Each finger of a robot gripper is swung by a toothed sector that a steel worm turns. The two sectors stand on opposite sides of the worm, and should be one and the same part.

Datum: the sector's axle.
- Axle: a hardened 4 mm pin on which the sector turns.
- Worm: hardened, single thread, module 1, 20° flanks, 6 mm pitch radius; its axis is 30 mm away and crosses at right angles.
- Two crank plates, 10.5 mm apart, are driven by a 4 mm pin, 13 mm from the axle.
- Swing: this pin goes from 14.6° on one side of the line to the worm to 18.1° on the other.
- Torque: up to 9 N m, in grease.
- A flank of the sector ends the opening stroke against the case.
- Yearly need: 1,000.

Against a hardened steel worm, phosphor bronze slides well and wears in place of the dearer part. The blank is milled and reamed, and the teeth are hobbed on its bore.

A 30 mm distance less the worm's 6 mm leaves a 24 mm pitch radius, so 48 teeth to the full circle. With the pin a quarter pitch (1.9°) off the middle tooth, the sector swings up to 20° from the line to the worm. It spans 26.25° each way, seven teeth, which leaves 6° for teeth in contact.

At 9 N m the teeth carry 375 N. If one tooth took it all, 375 / (7 × 1 × 0.41) = 131 MPa. The 7 mm rim is throated, so that the teeth wrap round the worm and share the load over their width.

The hub is 10.5 mm thick and fills the space between the cranks. The axle's hole runs free, while the drive pin's hole grips. That hole lies a quarter pitch off a tooth, so the same part, turned over, meshes on the worm's other side.

The part in FreeCAD (millimetres):

```python
"""Gripper worm sector."""

from math import acos, asin, atan, cos, degrees, pi, radians, sin, tan
import FreeCAD as App
import Part
from FreeCAD import Vector

CRANK_PIVOT = (30, 86)
TONGUE = 10.5
PIN = 4
CRANK_HUB = 8.5
RUN = 0.03
GRIP = -0.02
MODULE = 1
WHEEL_TEETH = 48
WHEEL_W = 7
WORM_R = 6
BACKLASH = 0.15
DRIVE_PIN = 13
SECTOR_HALF = 26.25
THROAT_R = 6.35
WORM_HELIX = degrees(atan(MODULE / 2 / WORM_R))


def polar(r, angle, z=0):
    return Vector(r * cos(radians(angle)), r * sin(radians(angle)), z)


def drill(shape, place, d):
    return shape.cut(Part.makeCylinder(d / 2, 2 * TONGUE, place - Vector(0, 0, TONGUE)))


def throat(z):
    """How far the teeth move outward at this height, as they wrap round the worm."""
    return THROAT_R - (THROAT_R**2 - z**2) ** 0.5


def wheel_teeth(z):
    """The involute teeth round +x, in the plane at this height; they twist with the worm's lead angle."""
    pitch = MODULE * WHEEL_TEETH / 2

    def involute(r):
        a = acos(pitch * cos(radians(20)) / r)
        return tan(a) - a

    def half(r):
        thickness = pi * MODULE / 4 - BACKLASH / 2 + throat(z) * tan(radians(20))
        return degrees(thickness / pitch + involute(pitch) - involute(r))

    radii = [pitch + throat(z) + k * MODULE for k in (-1.25, 0, 1)]
    twist = degrees(z * tan(radians(WORM_HELIX)) / pitch)
    edges = []
    last = first = Vector(-pitch, 0, z)
    for k in range(-4, 5):
        for side in (-1, 1):
            flank = [polar(r, twist + k * 360 / WHEEL_TEETH + side * half(r), z) for r in radii[::-side]]
            edges.append(Part.LineSegment(last, flank[0]).toShape())
            edges.append(Part.Arc(*flank).toShape())
            last = flank[-1]
    edges.append(Part.LineSegment(last, first).toShape())
    return Part.Wire(edges)


def sector_pin():
    """A quarter pitch off a tooth: turned over, the same sector meshes on the worm's other side."""
    return polar(DRIVE_PIN, 90 / WHEEL_TEETH)


def sector_blank(r):
    """The hub and the sector's two flanks, with a fillet where they meet."""
    fillet = 2.5
    reach = CRANK_HUB + fillet
    turn = SECTOR_HALF + degrees(asin(fillet / reach))
    flank_start = (reach**2 - fillet**2) ** 0.5

    def corner(side):
        middle = polar(reach, side * turn) + polar(fillet, side * ((turn + SECTOR_HALF) / 2 + 225))
        return Part.Arc(polar(CRANK_HUB, side * turn), middle, polar(flank_start, side * SECTOR_HALF)).toShape()

    def flank(side):
        return Part.LineSegment(polar(flank_start, side * SECTOR_HALF), polar(r, side * SECTOR_HALF)).toShape()

    hub = Part.Arc(polar(CRANK_HUB, -turn), Vector(-CRANK_HUB, 0, 0), polar(CRANK_HUB, turn)).toShape()
    rim = Part.Arc(polar(r, SECTOR_HALF), Vector(r, 0, 0), polar(r, -SECTOR_HALF)).toShape()
    face = Part.Face(Part.Wire([hub, corner(1), flank(1), rim, flank(-1), corner(-1)]))
    face.translate(Vector(0, 0, -TONGUE / 2))
    return face.extrude(Vector(0, 0, TONGUE))


wheel = Part.makeLoft([wheel_teeth(k * WHEEL_W / 4) for k in range(-2, 3)], True)

# The sector is thicker inside this radius; the seam is turned away from the teeth
core = Part.makeCylinder(DRIVE_PIN + 6, 2 * TONGUE, Vector(0, 0, -TONGUE))
core.rotate(Vector(0, 0, 0), Vector(0, 0, 1), 180)

part = wheel.fuse(core).common(sector_blank(CRANK_PIVOT[0]))
part = drill(part, Vector(0, 0, 0), PIN + RUN)
part = drill(part, sector_pin(), PIN + GRIP)

result = part
Part.show(result)
```
